- Takes torque from a belt pulley and drives an output gear, in either direction.
- Positions run from the gear end of the shaft.
- Output gear: module 1, 90 teeth, 20 degrees, face from 1 to 13 mm, 54 mm from this axis; ratio 5 to 1.
- Pulley: bore 15 mm, from 14 to 32 mm; its set screw acts at about 17 mm. Belt pull 180 N at 24.5 mm, toward the output gear's axis.
- Bearings: 15 x 28 x 7 mm from 32 to 39 mm; 8 x 22 x 7 mm from 54.5 to 61.5 mm.
- Tooth load at peak: 511 N along the pitch circle, 186 N outward.
- Room: a fixed face at −1 mm and a lid at 65.5 mm.
- Greased teeth in a closed housing.
- 60 pieces a year.

A ratio of 5 against 90 teeth gives 18 teeth, cut into the shaft itself, so no joint has to carry the 4.6 N m beside the mesh. The teeth are 14 mm long, 1 mm over the gear at each end. Their root stress is 511 / (12 x 0.31) = 137 MPa.

The pinion's root is 15.5 mm across and the pulley's seat 15.03 mm, so the hob runs out over the seat without touching it. Pulley and lower bearing go on from the other end; the bearing's seat, 15.008 mm, is the slimmer, so the pulley passes it with a lighter press. A flat takes the pulley's set screw.

Between the bearings the shaft is 11 mm, its most stressed plain section: about 660 N at the upper bearing x 17 mm / 131 mm³ = 86 MPa. A circlip groove closes the 8 mm end. The 42CrMo4 blank is turned, hobbed, hardened on the teeth and ground on the seats.

CAD program (build123d, mm):

```python
"""Layshaft. The gear pinion is cut on its end; the belt pulley is pressed on behind it.

The gear end lies at z = 25, and the shaft runs up from there: positions from the gear end are z - 25.
"""

import math
from build123d import *

LEAD_IN = 0.5  # chamfer at the end of the 8 mm seat
UP = (0, 0, 1)


def polar(radius, angle):
    return radius * math.cos(math.radians(angle)), radius * math.sin(math.radians(angle))


def outline(corners):
    """A flat figure through corners (x, y), or (x, y, radius) where one is rounded."""
    with BuildSketch() as figure:
        Polygon(*[c[:2] for c in corners], align=None)
        for x, y, radius in (c for c in corners if len(c) == 3):
            fillet(figure.vertices().sort_by_distance((x, y, 0))[0], radius)
    return figure.sketch


def chamfered(profile):
    """The points of a turned profile whose corners are (radius, z), or (radius, z, chamfer)."""
    points = []
    for before, corner, after in zip(profile[-1:] + profile[:-1], profile, profile[1:] + profile[:1]):
        for other in (before, after) if len(corner) == 3 else (None,):
            share = corner[2] / math.dist(corner[:2], other[:2]) if other else 0
            points.append(tuple(c + (o - c) * share for c, o in zip(corner[:2], other or corner)))
    return points


def section(profile):
    """A turned profile as the sketch that is revolved about Z."""
    return Plane.XZ * outline(chamfered(profile))


MODULE = 1
PRESSURE_ANGLE = 20
BACKLASH = 0.02
LAY_SMALL_TEETH = 18
GEAR_LOW = 26
GEAR_TOP = 38
DECK_LOW = 57
MOTOR_TOP = 89
LAY_TOP = 86.5


def gear_tip(teeth):
    return MODULE * (teeth / 2 + 1)


def tooth_gaps(teeth):
    """What the hob takes from a blank: involute gaps, with a tooth on +x."""
    pitch, pressure = MODULE * teeth / 2, math.radians(PRESSURE_ANGLE)
    base, root, beyond = pitch * math.cos(pressure), pitch - 1.25 * MODULE, gear_tip(teeth) + 0.3
    foot, involute = max(base, root), lambda a: math.tan(a) - a

    def flank(radius, side):
        tooth = (math.pi * MODULE / 2 - BACKLASH) / (2 * pitch) + involute(pressure) - involute(math.acos(min(base / radius, 1)))
        return polar(radius, side * (180 / teeth - math.degrees(tooth)))

    with BuildSketch() as gap:
        with BuildLine():
            for side in (1, -1):
                Spline(*[flank(foot + (beyond - foot) * (k / 4) ** 1.5, side) for k in range(5)])
            Polyline(*dict.fromkeys([flank(foot, 1), flank(root, 1), flank(root, -1), flank(foot, -1)]))
            Line(flank(beyond, 1), flank(beyond, -1))
        make_face()
    with BuildSketch() as gaps, PolarLocations(0, teeth, 180 / teeth):
        add(gap.sketch)
    return gaps.sketch


LAY_LOWER = (15, 28, 7)
LAY_UPPER = (8, 22, 7)
PRESS = 0.008
LAY_UPPER_LOW, LAY_CLIP = LAY_TOP - LAY_UPPER[2], LAY_TOP
SMALL_CLIP_GROOVE, SMALL_CLIP_WIDTH = 7.6, 0.9
LAY_TEETH = (GEAR_LOW - 1, GEAR_TOP + 1)
LAY_STEP = 44.5
LAY_FLAT = 7
PULLEY_PRESS = 0.03
LAY_SEATS = [  # diameter, from and to: for the pulley, the lower bearing and the upper one
    (LAY_LOWER[0] + PULLEY_PRESS, LAY_TEETH[1], DECK_LOW - 1), (LAY_LOWER[0] + PRESS, DECK_LOW - 1, DECK_LOW + LAY_LOWER[2] + 2), (LAY_UPPER[0] + PRESS, LAY_UPPER_LOW, MOTOR_TOP),
]


def layshaft_profile(stock=0):
    tip, groove, (seat, lower, upper) = gear_tip(LAY_SMALL_TEETH), SMALL_CLIP_GROOVE / 2, (d / 2 + stock for d, *_ in LAY_SEATS)
    _, step, waist = LAY_SEATS[1]
    wheel = [(0, LAY_TEETH[0]), (tip, LAY_TEETH[0], 0.3), (tip, LAY_TEETH[1]), (seat, LAY_TEETH[1]), (seat, step)]
    middle = [(lower, step + 0.5), (lower, waist, 1 + stock), (5.5, waist)]
    journal = [(5.5, LAY_UPPER_LOW), (upper, LAY_UPPER_LOW), (upper, LAY_CLIP), (groove, LAY_CLIP), (groove, LAY_CLIP + SMALL_CLIP_WIDTH)]
    return [*wheel, *middle, *journal, (upper, LAY_CLIP + SMALL_CLIP_WIDTH), (upper, MOTOR_TOP, LEAD_IN + stock), (0, MOTOR_TOP)]


CAGE_FLOOR = -110
DOVETAIL_FOOT = 22
DOVETAIL_ANGLE = 60


def flank(z):
    """Not used for this part: the teeth take the flank inside tooth_gaps."""
    return DOVETAIL_FOOT + (z - CAGE_FLOOR) / math.tan(math.radians(DOVETAIL_ANGLE))


with BuildPart() as shaft:
    revolve(section(layshaft_profile()), Axis.Z)
    extrude(Plane.XY.offset(LAY_TEETH[0]) * tooth_gaps(LAY_SMALL_TEETH), LAY_TEETH[1] - LAY_TEETH[0], dir=UP, mode=Mode.SUBTRACT)
    with Locations((LAY_FLAT, 0, LAY_TEETH[1])):  # flat for the pulley's set screw
        Box(LAY_FLAT, LAY_LOWER[0], LAY_STEP + 1.5 - LAY_TEETH[1], align=(Align.MIN, Align.CENTER, Align.MIN), mode=Mode.SUBTRACT)

result = shaft.part
```
